This piece closes the left end of a drone wing's centre panel, where the outer panel plugs on at 7° more dihedral. Measure from the leading edge at the joint, aft and up from the chord plane. An aluminium joiner, 12 x 14 mm, slides in 99.7 mm deep at 70 aft, 4.4 up. Spar caps 14 mm wide lie over and under it, their inner faces at 13.3 up and 4.3 down. A 16 mm torsion tube ends at 50.5 aft, 4.4 up. Along the outer panel's direction come a 14 x 6 mm electrical socket, 9 mm deep, at 103 aft, and a 3 mm locating pin at 158 aft, both 4 up. The skins are 0.5 mm thick and stop 2.5 mm short of the joint; the section is 22 mm thick and closes 184 mm aft. A 6 g gust brings 68 N m of bending and 134 N of lift. Five a year.

Four seats at two angles have to sit true to each other inside a wing section, so I print them as one piece in PA12 powder.

The joiner's socket is 12.3 x 14.3 mm and 100 mm deep. Over that length, 68 N m and 134 N make a peak of 6 x 68,000 / 100² + 4 x 134 / 100 = 46 N/mm, or 3.8 MPa on the 12 mm face, which PA12 bears. The box round it fills the space between the caps, which are bonded to it and take the bending; its walls are about 1.5 to 1.7 mm.

The outer face is mitred by half of the 7°, so both panels meet flush. The rim continues the wing's outline past the skins, and a 4 mm step fits inside them for bonding. The tube gets a 16.2 mm bore and a collar that reaches 14 mm in. The pin's hole is 3.2 mm, loose enough to slide.

The part in build123d (millimetres):

```python
"""Left end rib. Closes a panel at the wing joint, with its joiner box and the seats of torsion tube, pin and plug.

X runs aft, Y to the right wing, Z up from the chord plane. The leading edge at the joint is at X 722, Y -820, Z 0;
the piece is built right-handed, at Y 820, and mirrored at the end.
"""

import math
from bisect import bisect
from collections import namedtuple
from functools import cache
from build123d import *

LEFT, RIGHT = SIDES = (-1, 1)
BOTTOM, TOP = FACES = (-1, 1)
X = Vector(1, 0, 0)
Y = Vector(0, 1, 0)
BOND = 0.1  # epoxy line
SKIN, TRAY_WALL, SOLE = 0.5, 0.45, 0.5
CENTRE_SPAN = 820
CENTRE_DIHEDRAL = 1
OUTER_DIHEDRAL = 8
KINK = OUTER_DIHEDRAL - CENTRE_DIHEDRAL
HINGE_X = 907
HINGE_Z = -2.2
HINGE_TILT = 2.5
HINGE_GAP = 0.5
Panel = namedtuple("Panel", "plan depth breaks rear wall")
CENTRE = Panel(((0, 716, 985), (820, 722, 967)), ((0, 790, 15.5, 6.5), (820, 790, 15.5, 6.5)),
               (0.3, 817.5), HINGE_X - HINGE_GAP, SKIN)
SPAR_X = 792
CENTRE_CAP = (20, 14, 1.5)
OUTER_CAP = (14, 5, 0.8)
CENTRE_TUBE, OUTER_TUBE = ((772.5, 8, 4.4, 16), (772.5, 819, 4.4, 16)), ((769.5, 1.5, 4.3, 16), (827.5, 908, 1.7, 8))
TUBE_BOSS = 14
JOINER = (12, 14)
JOINER_Z = 4.4
JOINER_PLAY = 0.3
BOX_L = 100
RIB_PLUG, WING_PIN_X, JOINT_PLUG_X, JOINT_PLUG, JOINT_Z = 4, 880, 825, (14, 9, 6), 4
TAIL_HINGE_X = 1791
TAIL = Panel(((25, 1719, 1850), (230, 1724, 1841), (320, 1732, 1829), (392, 1750, 1811), (418, 1765, 1800),
              (427, 1775, 1794), (430, 1782, 1790)), ((25, 1754, 5, 5), (392, 1766, 2.8, 2.8)),
             (28, 230, 320, 392), TAIL_HINGE_X - 2.5, TRAY_WALL)


def block(x, y, z, mode=Mode.ADD):
    """A box between two values on each axis."""
    with Locations((min(x), min(y), min(z))):
        Box(*(max(v) - min(v) for v in (x, y, z)), align=Align.MIN, mode=mode)


def cut(x, y, z):
    block(x, y, z, Mode.SUBTRACT)


def boss(start, way, d, length, mode=Mode.ADD):
    with Locations(Plane(start, z_dir=way)):
        Cylinder(d / 2, length, align=(Align.CENTER, Align.CENTER, Align.MIN), mode=mode)


def bore(start, way, d, length):
    boss(start, way, d, length, Mode.SUBTRACT)


def about(middle, width):
    return middle - width / 2, middle + width / 2


def across(x):
    """The plane of a cross-section at station x, with Y and Z as its axes."""
    return Plane((x, 0, 0), x_dir=Y, z_dir=X)


def hand(side):
    """Makes the right-hand piece under construction into the left-hand one."""
    if side == LEFT:
        mirror(about=Plane.XZ, mode=Mode.REPLACE)


@cache
def curve(rows):
    """A function that runs smoothly through the rows, by their first column, and never overshoots them."""
    keys = [row[0] for row in rows]
    rates = [[(v - u) / (b[0] - a[0]) for u, v in zip(a[1:], b[1:])] for a, b in zip(rows, rows[1:])]
    slopes = [rates[0], *([2 * p * q / (p + q) if p * q > 0 else 0 for p, q in zip(a, b)] for a, b in zip(rates, rates[1:])), rates[-1]]

    def at(key):
        k = min(max(bisect(keys, key) - 1, 0), len(keys) - 2)
        h = keys[k + 1] - keys[k]
        t = (key - keys[k]) / h
        return [(1 + 2 * t) * (1 - t) ** 2 * a + t * (1 - t) ** 2 * h * p + t * t * (3 - 2 * t) * b + t * t * (t - 1) * h * q
                for a, b, p, q in zip(rows[k][1:], rows[k + 1][1:], slopes[k], slopes[k + 1])]
    return at


def steps(a, b, count):
    return [a + (b - a) * k / count for k in range(count + 1)]


def spline(points):
    return Edge.make_spline(points, parameters=list(range(len(points))))


def lofted(sides, breaks, flat_rims=True):
    """The solid between two curves that run side by side; sides(station) gives the points of both."""
    def edges(station):
        a, b = sides(station)
        rims = [Edge.make_line(a[k], b[k]) for k in (0, -1) if math.dist(a[k], b[k]) > 1e-6]
        return [spline(a), spline(b), *rims]

    faces = [Face(Wire.combine(edges(station))[0]) for station in (breaks[0], breaks[-1])]
    for a, b in zip(breaks, breaks[1:]):
        sections = [edges(station) for station in steps(a, b, 4)]
        rails = [[Wire(s[k]) for s in sections] for k in (0, 1)] if flat_rims else [[Wire.combine(s)[0] for s in sections]]
        faces += [face for rail in rails for face in Shell.make_loft(rail).faces()]
    faces = Shell(faces).faces()
    all_edges = [e for f in faces for e in f.edges()]
    open_edges = [e for e in all_edges if sum(e.is_same(other) for other in all_edges) == 1]
    rims = [Face(wire) for wire in Wire.combine(open_edges)] if open_edges else []
    return Solid(Shell([*faces, *rims])).fix()


def inner_height(panel, span, face, x):
    """How far the inside of a skin stands from the chord plane."""
    nose, tail = curve(panel.plan)(span)
    crest, top, bottom = curve(panel.depth)(span)
    height = (top if face == TOP else bottom) - panel.wall
    if x < crest:
        return height * max(1 - ((crest - x) / (crest - nose - panel.wall)) ** 2, 0) ** 0.55
    if panel is TAIL:
        return height - (top - 0.1) * ((x - crest) / (tail - crest)) ** 1.8
    if face == TOP:
        edge = HINGE_Z + SOLE + (tail - HINGE_X) * math.tan(math.radians(HINGE_TILT))
        return height - (top - edge) * ((x - crest) / (tail - crest)) ** 1.8
    return height - (bottom + HINGE_Z) * (math.hypot((x - crest) / (HINGE_X - crest), 0.2) - 0.2) / (math.hypot(1, 0.2) - 0.2)


def airfoil(panel, span, face, depth, rear=None):
    """One face of the section from nose to rear edge, at a depth under the skin."""
    nose, crest = curve(panel.plan)(span)[0] + panel.wall, curve(panel.depth)(span)[0]
    out = panel.wall - depth
    front = [nose + (crest - nose) * (0.92 * (1 - math.cos(t * math.pi / 2)) + 0.08 * t) for t in steps(0, 1, 8)[1:-1]]
    points = [(nose - out, span, 0)]
    for x in front:
        slope = math.atan((inner_height(panel, span, face, x + 0.01) - inner_height(panel, span, face, x - 0.01)) / 0.02)
        points.append((x - out * math.sin(slope), span, face * (inner_height(panel, span, face, x) + out * math.cos(slope))))
    return points + [(x, span, face * (inner_height(panel, span, face, x) + out)) for x in steps(crest, rear or panel.rear, 7)]


@cache
def envelope(panel, depth, *breaks):
    """The solid panel ahead of its hinge, at a depth under the skin."""
    return lofted(lambda s: (airfoil(panel, s, TOP, depth), airfoil(panel, s, BOTTOM, depth)), breaks or panel.breaks)


def cap_height(panel, span, face):
    """The face of a spar cap that lies toward the skin."""
    return curve(panel.depth)(span)[1 if face == TOP else 2] - SKIN - (0.22 if panel is CENTRE else 0.17)


def web_edge(panel, span, face):
    return face * (cap_height(panel, span, face) - (CENTRE_CAP if panel is CENTRE else OUTER_CAP)[2] - BOND / 2)


def torsion_tube(panel):
    return CENTRE_TUBE if panel is CENTRE else OUTER_TUBE


def tube_at(panel, span):
    """Station, height and diameter of a torsion tube."""
    root, end = torsion_tube(panel)
    x, _, z, d = (a + (b - a) * (span - root[1]) / (end[1] - root[1]) for a, b in zip(root, end))
    return x, z, d


def tube_axis(panel, side=RIGHT):
    root, end = (Vector(x, side * span, z) for x, span, z, _ in torsion_tube(panel))
    return root, end - root


def joiner_box(start, end, panel):
    """The socket between the caps in which a joiner slides."""
    with BuildPart() as box:
        with BuildSketch(across(SPAR_X)):
            near, far = sorted((start, end))
            Polygon(*((s, web_edge(panel, s, face)) for s, face in ((near, BOTTOM), (far, BOTTOM), (far, TOP), (near, TOP))), align=None)
        extrude(amount=JOINER[0] / 2 + 1.8, both=True)
    return box.part


def joiner_socket(start, end):
    cut(about(SPAR_X, JOINER[0] + JOINER_PLAY), (start, end), about(JOINER_Z, JOINER[1] + JOINER_PLAY))


panel = CENTRE
side = LEFT

joint, way = (CENTRE_SPAN, -1) if panel is CENTRE else (0, 1)
skin_end = panel.breaks[-1 if panel is CENTRE else 0]
mitre = Pos(0, joint, 0) * Rot(-way * KINK / 2, 0, 0)
outer = mitre * Rot(KINK / 2, 0, 0)
(x, z, d), along = tube_at(panel, joint), tube_axis(panel)[1].normalized() * way
with BuildPart() as part:
    add(envelope(panel, 0, *sorted((skin_end, joint - way * 2))))
    add(envelope(panel, SKIN + BOND, *sorted((skin_end, skin_end + way * RIB_PLUG))))
    add(joiner_box(joint + way * 4, joint + way * (BOX_L + 2), panel))
    boss(Vector(x, joint, z) + along * 4, along, d + 2, TUBE_BOSS - 4)
    bore(Vector(x, joint, z) - along * 4, along, d + 2 * BOND, TUBE_BOSS + 5)
    with Locations(outer):
        block(about(JOINT_PLUG_X, JOINT_PLUG[0] + 4), (way * 4, way * JOINT_PLUG[1]), about(JOINT_Z, JOINT_PLUG[2] + 3))
        block(about(WING_PIN_X, 7), (way * 4, way * 12), about(JOINT_Z, 7))
    with Locations(mitre):
        cut((600, 1000), (-way * 10, way * BOND / 2), (-30, 30))
    joiner_socket(joint - way * 5, joint + way * BOX_L)
    with Locations(outer):
        cut(about(JOINT_PLUG_X, JOINT_PLUG[0] + BOND), (-12, 12), about(JOINT_Z, JOINT_PLUG[2] + BOND))
    pin = outer * Pos(WING_PIN_X, -15, JOINT_Z)
    bore(pin.position, Plane(outer).y_dir, 3.2 if panel is CENTRE else 3 + BOND, 30)
    hand(side)

result = part.part
```
